Between a furnace's electrical base and its hot zone lies a removable deck, in an opening 646 mm wide and 618 mm deep, resting on 30 mm side ledges and holding 1,700 N, a reserve included. From the middle of the opening's front edge (x right, y back, mm), M5 screws join ledges and shell at x ±307, y 120, 350 and 580, and the hot zone's bearers, with 580 mm cross bars beneath, at x ±260, y 130 and 510; two fans with 116 mm bores and M4 screws on a 105 mm square hang at x ±150, y 260, a door-switch plate takes M4 screws at (−284, 60) and (−280, 75), 25 mm grommets sit at x −250 and ±143, y 575, M6 earth studs at (180, 575) and (−200, 545), and shell rails lie along both ends. A 72 mm switch arm swings about (−312, −24), 6 to 21 mm below the top face; 300 are built yearly for dry rooms.

This deck has to carry the hot zone, pass the cooling air and still lift out for work on the transformer. One sheet of 2 mm DC01 does it, laser-cut so that all its holes come from one set-up, then folded and coated.

- **Load path:** the cross bars bring the hot zone's weight to within 3 mm of the ledges, so the sheet itself hardly has to span.
- **Flanges:** the front and rear edges have no ledge, so each is stiffened by a flange 25 mm deep. The flanges are only 460 mm wide. The switch arm's tip crosses the front edge as far in as x = −244, and the flange ends at −230, 14 mm clear.
- **Fit:** at 645 mm wide it has 0.5 mm of play on each side and drops in from above.
- **Threads:** fans and switch plate screw into M4 clinch nuts, since 2 mm of sheet would hold fewer than three turns.

CAD program (CadQuery, mm):

```python
"""Deck."""

import cadquery as cq

SIDES = (-1, 1)
THIN = 1.5
THICK = 2
RELIEF = 0.5
CLEAR = {3: 3.4, 4: 4.5, 5: 5.5, 6: 6.6, 8: 9}
CLINCH_HOLE = {3: 4.2, 4: 5.4, 5: 6.4}
WIDTH, DEPTH = 650, 620
DECK_FLANGE = 25
DECK_END_W = 460
DECK_SETBACK = 1.5
SEAT_Y = 350
SEAT_PITCH = 230
SEAT_BOLT_X = 307
SHELL_BOLTS = [(s * SEAT_BOLT_X, SEAT_Y + k * SEAT_PITCH) for s in SIDES for k in (-1, 0, 1)]
BEARER_YS = (130, 510)
BEARER_BOLT_X = 260
ELEMENT_X = 143
LEAD_Y = 575
PROBE_LEAD_X = -250
GROMMET_HOLE = 25
PIVOT_X, PIVOT_Y = -312, -24
ARM_W = 15
ARM_ANGLE = 75
ARM_REACH = 68
SWITCH_PLUNGER = (-6.3, 10.75)
SWITCH_PRESS = 1.7
SWITCH_SCREWS = [(14, 22), (30, 22)]
FAN_ATS = [(-150, 260), (150, 260)]
FAN_BORE = 116
FAN_PITCH = 105
DECK_EARTH = (180, 575)
LINK_EARTH = (-200, 545)


def spot(place, x, y):
    return (place * cq.Location((x, y, 0))).toTuple()[0]


ARM = cq.Location((PIVOT_X, PIVOT_Y, 0), (0, 0, 1), ARM_ANGLE)
SWITCH = ARM * cq.Location(
    (ARM_REACH - SWITCH_PLUNGER[0], ARM_W / 2 - SWITCH_PRESS + SWITCH_PLUNGER[1], -THICK - THIN),
    (1, 0, 0),
    180,
)
BEARER_BOLTS = [(s * BEARER_BOLT_X, y) for y in BEARER_YS for s in SIDES]
FAN_SCREWS = [(x + i * FAN_PITCH / 2, y + j * FAN_PITCH / 2) for x, y in FAN_ATS for i in SIDES for j in SIDES]
GROMMETS = [(x, LEAD_Y) for x in (-ELEMENT_X, ELEMENT_X, PROBE_LEAD_X)]
SWITCH_NUTS = [spot(SWITCH, *p)[:2] for p in SWITCH_SCREWS]


def block(x, y, z, top=0):
    """Block centred on the deck, hanging down from top."""
    return cq.Workplane("XY", origin=(0, DECK_SETBACK + length / 2, top - z)).box(x, y, z, centered=(True, True, False))


def holes(points, d):
    """Cutters through the deck sheet at the given points."""
    return cq.Workplane("XY").pushPoints(points).circle(d / 2).extrude(-THICK)


length = DEPTH - THICK - 2 * DECK_SETBACK

# Channel with its flanges turned down at front and back
channel = block(DECK_END_W, length, DECK_FLANGE).edges("|X and >Z").fillet(2 * THICK)
inside = block(DECK_END_W, length - 2 * THICK, DECK_FLANGE - THICK, -THICK).edges("|X and >Z").fillet(THICK)

deck = (
    block(WIDTH - 2 * (THICK + RELIEF), length - 6 * THICK, THICK)
    .union(channel.cut(inside))
    .cut(holes(FAN_ATS, FAN_BORE))
    .cut(holes(FAN_SCREWS + SWITCH_NUTS, CLINCH_HOLE[4]))
    .cut(holes(SHELL_BOLTS + BEARER_BOLTS, CLEAR[5]))
    .cut(holes(GROMMETS, GROMMET_HOLE))
    .cut(holes([DECK_EARTH, LINK_EARTH], 6))
)

result = deck
```
